In a robot's forearm joint a hollow shaft turns in a crossed roller bearing at the mouth of a round casing. This part holds the bearing in and carries the grease seal.

- Casing: 156 mm across, with eight M5 threads on a 143 mm circle, the first at 22.5°.
- Bearing: outer ring 130 mm across, standing 0.02 mm proud of the casing's face. Its inner ring turns, and is 107 mm across at the face.
- Shaft: 100 mm across. Seal: 100 × 115 × 8 mm.
- The turning forearm begins 14 mm from the casing's face.
- The joint's tilting moment reaches 550 N m when the arm accelerates.
- A 3 mm key gauge, laid along the lowest point of the rim, must find the joint's zero.
- Grease inside, oily dust outside. 300 a year.

Everything about this ring is round, so it is turned from 6061-T6 tube, drilled on the mill and painted outside.

It is 12 mm thick, which leaves 2 mm to the forearm. The 115 mm seal seat is 8 mm deep. Below it a 4 mm lip with a 111 mm bore supports the seal and presses on the outer ring, while staying 2 mm clear of the inner ring all round. Because the outer ring stands proud, the screws clamp it before the ring meets the casing.

If the screws alone held the tilt, the worst would carry 4 × 550 / (8 × 0.143) = 1.9 kN. An M5 of class 8.8 is tightened to about 6 kN. Their heads sink into counterbores 5.5 mm deep, clear of the forearm. A notch 3 mm wide and 6 mm long in the rim takes the gauge.

The model, in build123d:

```python
"""Bearing retainer."""

import math
from collections import namedtuple
from build123d import *

LEAD = 0.5
G18 = (9.73, 0.907)
G14 = (13.16, 1.337)
TAP_DRILL = {3: 2.5, 4: 3.3, 5: 4.2, 6: 5, 8: 6.8, 10: 8.5, 16: 14, G18[0]: 8.8, G14[0]: 11.8}
CLEAR = {3: 3.4, 4: 4.5, 5: 5.5, 6: 6.6, 8: 9, 10: 11, 16: 18}
COUNTERBORE = {3: 6.5, 4: 8, 5: 10, 6: 11, 8: 15}
POINT = math.tan(math.radians(20))  # a 140 degree drill's point, for each mm of radius
Z = Vector(0, 0, 1)
ADD, CUT = Mode.ADD, Mode.SUBTRACT


def polar(r, angle, centre=(0, 0)):
    return centre[0] + r * math.cos(math.radians(angle)), centre[1] + r * math.sin(math.radians(angle))


def circle_of(count, diameter, start=0, centre=(0, 0)):
    return [polar(diameter / 2, start + 360 * k / count, centre) for k in range(count)]


def xy(points, z):
    return [Vector(u, v, z) for u, v in points]


def aim(place, way=Z):
    return (place * Pos(way)).position - place.position


def closed(arcs):
    """A face from (start, middle, end) arcs with straight lines between them; a sharp corner has no middle."""
    edges = []
    for (a, middle, b), following in zip(arcs, arcs[1:] + arcs[:1]):
        if middle is not None:
            edges.append(Edge.make_three_point_arc(a, middle, b))
        if (following[0] - b).length > 1e-6:
            edges.append(Edge.make_line(b, following[0]))
    face = Face(Wire(edges))
    return face if face.normal_at().Z > 0 else -face


def outline(corners):
    """A face through corners (u, v) or (u, v, radius)."""
    points, arcs = [Vector(*c[:2]) for c in corners], []
    for k, (p, c) in enumerate(zip(points, corners)):
        if len(c) < 3 or not c[2]:
            arcs.append((p, None, p))
            continue
        a, b = (points[k - 1] - p).normalized(), (points[(k + 1) % len(points)] - p).normalized()
        half = math.acos(a.dot(b)) / 2
        leg = c[2] / math.tan(half)
        arcs.append((p + a * leg, p + (a + b).normalized() * (c[2] / math.sin(half) - c[2]), p + b * leg))
    return closed(arcs)


def wrapped(circles, grow=0):
    """The face that a band laid anticlockwise round circles (u, v, radius) shuts in; it runs hollow past a negative radius."""
    normals, arcs = [], []
    for a, b in zip(circles, circles[1:] + circles[:1]):
        normals.append(math.degrees(math.atan2(b[1] - a[1], b[0] - a[0]) - math.acos((a[2] - b[2]) / math.dist(a[:2], b[:2]))))
    for k, (u, v, r) in enumerate(circles):
        sweep = (normals[k] - normals[k - 1]) % 360 - 360 * (r < 0)
        arcs.append(tuple(Vector(*polar(r + grow, normals[k - 1] + sweep * f, (u, v))) for f in (0, 0.5, 1)))
    return closed(arcs)


def notch(radius, angle):
    """A zero mark in a rim, for a key gauge."""
    return wrapped([(*polar(r, angle), 1.5) for r in (radius - 0.5, radius + 4)])


def prism(face, plane, start, end, draft=0, edge=0):
    """The face drawn out from start to end along the plane's normal, with draft and a rounded edge at its end."""
    way = Z * (end - start)
    base = Pos(0, 0, start) * (face if end > start else -face)
    solid = Solid.extrude_taper(base, way, draft) if draft else Solid.extrude(base, way)
    if edge:
        solid = solid.fillet(edge, solid.faces().sort_by(Axis.Z)[-1 if end > start else 0].edges())
    return solid.transform_shape(plane.reverse_transform)


def upright(face, z0, z1, mode=ADD, **form):
    add(prism(face, Plane.XY, z0, z1, **form), mode=mode)


def turn(section, place=Pos(), mode=ADD):
    """Revolves corners (radius, height) about the z of the place."""
    revolve(place * (Plane.XZ * outline(section)), Axis(place.position, aim(place)), mode=mode)


def mouth(point, way):
    return Plane(origin=point, z_dir=way).location


Holes = namedtuple("Holes", "points way d depth kind drilled sink pitch", defaults=("plain", 0, None, 0))


def clearance(points, way, m, thickness, sunk=0):
    return Holes(points, way, CLEAR[m], thickness, "through", thickness, (COUNTERBORE[m], sunk) if sunk else None)


def drill(*groups):
    for h in groups:
        r = (TAP_DRILL[h.d] if h.kind == "tap" else h.d - 0.2 * (h.kind == "ream")) / 2
        section = [(0, 0), (h.d / 2, 0)]
        if h.sink:  # a counterbore, or a countersink if it has no depth
            section = [(0, 0), (h.sink[0] / 2, 0)] + ([(h.sink[0] / 2, -h.sink[1]), (h.d / 2, -h.sink[1])] if h.sink[1] else [(h.d / 2, (h.d - h.sink[0]) / 2)])
        section.append((h.d / 2, -h.depth))
        if h.drilled > h.depth:
            section += [(r, -h.depth), (r, -h.drilled)]
        section.append((0, -max(h.depth, h.drilled) - r * POINT * ("through" not in h.kind)))
        tool = Solid.revolve(Plane.XZ * outline(section), 360, Axis.Z)
        add([mouth(p, h.way) * tool for p in h.points], mode=CUT)


CASING_R = 78
ROLL_SEAL = (100, 115, 8)
RETAINER_T = 12
RETAINER_SCREWS = circle_of(8, 143, 22.5)
ROLL_ZERO = 270
NOTCH_L = 6
RETAINER_SECTION = [(55.5, 0), (CASING_R, 0), (CASING_R, RETAINER_T - LEAD), (CASING_R - LEAD, RETAINER_T), (ROLL_SEAL[1] / 2 + LEAD, RETAINER_T), (ROLL_SEAL[1] / 2, RETAINER_T - 1),
                    (ROLL_SEAL[1] / 2, RETAINER_T - ROLL_SEAL[2]), (55.5, RETAINER_T - ROLL_SEAL[2])]
RETAINER_HOLES = clearance(xy(RETAINER_SCREWS, RETAINER_T), Z, 5, RETAINER_T, 5.5)

with BuildPart() as retainer:
    turn(RETAINER_SECTION)
    upright(notch(CASING_R, ROLL_ZERO), RETAINER_T - NOTCH_L, RETAINER_T, CUT)
    drill(RETAINER_HOLES)

result = retainer.part
```
